- Lowest structural part of a 1.2 m tall serving robot that tips easily; it ties wheels, castors and battery together.
- Datum: midway between the drive wheels, x across, y rearward, mm. Top face 40 above the floor; keep 25 of ground clearance.
- Tyres 165 × 50 at x ±165, axle 82.5 high, moving ±12.
- Castors swivel at (±156, ±156) and sweep a radius of 63 at this height.
- M6 from below: guide rods (±121.5, ±40); pillars (±200, 94), (±88, 190), (±102, 102).
- M6 from above, no access below: front castor bridge (±55, −100), (±55, −212); battery holders (±40, 70), (0, 194.5).
- M4: camera bracket (211.3, ±62) from above; door blocks (±85, 216.3), (±107, 216.3) from below.
- Skirt's inner faces 223.8 out; a contact strip 236 long, 3.5 deep, sits on the front edge.
- Each wheel pushes with up to 145 N; battery 2.6 kg.
- 50 a year.

The screws from above cannot have nuts, and the robot wants weight near the floor. One 8 mm steel plate answers both: an M6 thread gets up to 8 mm of depth, and about 7.5 kg lie 36 mm above the floor. It is laser-cut flat, then drilled and tapped.

The castors decide the corners. Wells of 66 mm radius leave about 3 mm round the swinging wheels and are open outward, where no material is needed.

Each tyre passes a slot of 59 × 160 mm. With the wheel 12 mm down, the tyre is 153 mm long at the plate's top face, so about 3 mm stay free at each end.

The side and rear edges reach 223.5 mm and back the skirt with 0.3 mm of play. The front edge stops at 220 mm, which leaves room for the contact strip and the same play.

The model, in build123d:

```python
"""Bottom plate. x and y are as in the brief; z = 0 is its underside, 32 above the floor."""

from build123d import *

BASE = 460
CORNER_WALL = 3
SEAM = 125  # from the middle of a side to the corner piece
PANEL_T = 3
PANEL_FACE = BASE / 2 - CORNER_WALL - 0.2
PANEL_LAP = 8  # of a panel behind its corner piece
BLOCK = 15
BLOCK_X = 96
BLOCK_SCREWS = 22
FLOOR_T = 8
FLOOR_W = 447
STRIP, NOSE_W = (236, 6, 3.5), 244  # a contact strip lies between the plate's nose and the foot of the front panel, which gives at a touch
NOSE_Y = STRIP[2] - FLOOR_W / 2
CASTOR_X, CASTOR_Y, CASTOR_WELL = 156, 156, 132
BRIDGE_SCREWS = (110, 112)
REAR_PILLARS = ((200, 94), (88, 190))
ARM_PILLAR = (102, 102)
TRACK = 330
MOTOR_X = 132.5
CARRIER_T = 22
CARRIER_X = MOTOR_X - CARRIER_T / 2
ROD_SPAN = 80
WHEEL_WELL = (59, 160)
BATTERY = (140, 80, 130)
PAD_T = 7
CRADLE_Y, CRADLE_FOOT, CRADLE_SCREWS = 82.5, 25, 80
BATTERY_Y = CRADLE_Y + PAD_T + BATTERY[1] / 2
BATTERY_BACK = BATTERY_Y + BATTERY[1] / 2
STRAP_SCREW = 25
CAMERA_DEEP = 25
CAMERA_BACK = PANEL_FACE - PANEL_T - 0.5 - CAMERA_DEEP
SHOE_SCREWS = 124
SHOE_SCREW_OUT = 13
CLEAR = {3: 3.4, 4: 4.5, 5: 5.5, 6: 6.6}
SIDES = (1, -1)


def grid(w, l, at=(0, 0)):
    return [(at[0] + i * w / 2, at[1] + j * l / 2) for j in SIDES for i in SIDES]


def paired(*points):
    return [(s * x, y) for x, y in points for s in SIDES]


CASTORS = grid(2 * CASTOR_X, 2 * CASTOR_Y)
ARM_PILLARS = paired(*REAR_PILLARS)
FLOOR_PILLARS = ARM_PILLARS + paired(ARM_PILLAR)
BRIDGE_BOLTS = grid(*BRIDGE_SCREWS, (0, -CASTOR_Y))
CARRIERS = paired((CARRIER_X, 0))
RODS = [(x, s * ROD_SPAN / 2) for x, y in CARRIERS for s in SIDES]
CRADLE_BOLTS = paired((CRADLE_SCREWS / 2, CRADLE_Y - CRADLE_FOOT / 2))
STRAP_BOLT = (0, BATTERY_BACK + STRAP_SCREW)
BLOCKS = [(s * BLOCK_X, PANEL_FACE - PANEL_T - BLOCK / 2) for s in SIDES]
BLOCK_BOLTS = [(x + s * BLOCK_SCREWS / 2, y) for x, y in BLOCKS for s in SIDES]
SHOE_BOLTS = [(CAMERA_BACK + SHOE_SCREW_OUT, s * SHOE_SCREWS / 2) for s in SIDES]


def cut_holes(sketch, table):
    """The sketch less the round holes of a table of (places, diameter)."""
    with BuildSketch() as pierced:
        add(sketch)
        for points, d in table:
            with Locations(*points):
                Circle(d / 2, mode=Mode.SUBTRACT)
    return pierced.sketch


def mirrored(*half):
    """A line of corners, symmetric about u = 0, from its half on the side of +u."""
    return [*[(-u, v) for u, v in reversed(half)], *half]


FLOOR_TAPS = [([*BRIDGE_BOLTS, *CRADLE_BOLTS, STRAP_BOLT], 6), (SHOE_BOLTS, 4)]
FLOOR_HOLES = [(FLOOR_PILLARS + RODS, CLEAR[6]), (BLOCK_BOLTS, CLEAR[4])]


def floor_outline():
    """The castors' wells are open at the corners; a horn on each side of them backs the skirt, but at the front, where the contact strip does."""
    horn = SEAM + PANEL_LAP
    with BuildSketch() as outline:
        Polygon(*mirrored((NOSE_W / 2, NOSE_Y), (NOSE_W / 2, -horn), (FLOOR_W / 2, -horn), (FLOOR_W / 2, horn), (horn, horn), (horn, FLOOR_W / 2)), align=None)
        with Locations(*CASTORS):
            Circle(CASTOR_WELL / 2, mode=Mode.SUBTRACT)
        fillet([v for v in outline.vertices() if any(abs(min(abs(v.X), abs(v.Y)) - tip) < 0.01 for tip in (horn, NOSE_W / 2))], 2)
        with GridLocations(TRACK, 0, 2, 1):
            RectangleRounded(*WHEEL_WELL, 6, mode=Mode.SUBTRACT)
    return outline.sketch


with BuildPart() as plate:
    extrude(cut_holes(floor_outline(), [*FLOOR_TAPS, *FLOOR_HOLES]), FLOOR_T)

result = plate.part
```
